The open ends of a robot track's beams must be closed against grinding dust and wet, with a part that is welded on before painting. Each beam is a hollow section 200 wide and 150 high, with a 10 mm wall and outer corners of 20 mm radius; the closure carries no load, must let the beam breathe as the hall warms and cools, and may not stand beyond the beam's outline, weld included. Four ends a track make 240 a year.

No load means that plain plate will do: 6 mm S235, laser-cut, thick enough to weld to a 10 mm wall without burning through.

I make it 188 x 138 mm, which is 6 mm inside the beam's outline all round. The plate then overlaps the end of the wall by 4 mm, and the step outside it holds a fillet weld that stays within the outline. Corners of 14 mm radius follow the beam's 20 mm corners at the same distance, so the weld keeps its size round the bend. A 10 mm hole on the centre line, 45 mm below the middle, lets the beam breathe.

The part in CadQuery (millimetres):

```python
"""Beam cap."""

import cadquery as cq

T = 6
WIDTH, HEIGHT, CORNER_RADIUS = 188, 138, 14
VENT_Y, VENT_DIAMETER = -45, 10

result = (
    cq.Workplane("XY")
    .rect(WIDTH, HEIGHT)
    .extrude(T)
    .edges("|Z")
    .fillet(CORNER_RADIUS)
    # with a vent
    .cut(cq.Workplane("XY").center(0, VENT_Y).circle(VENT_DIAMETER / 2).extrude(T))
)
```
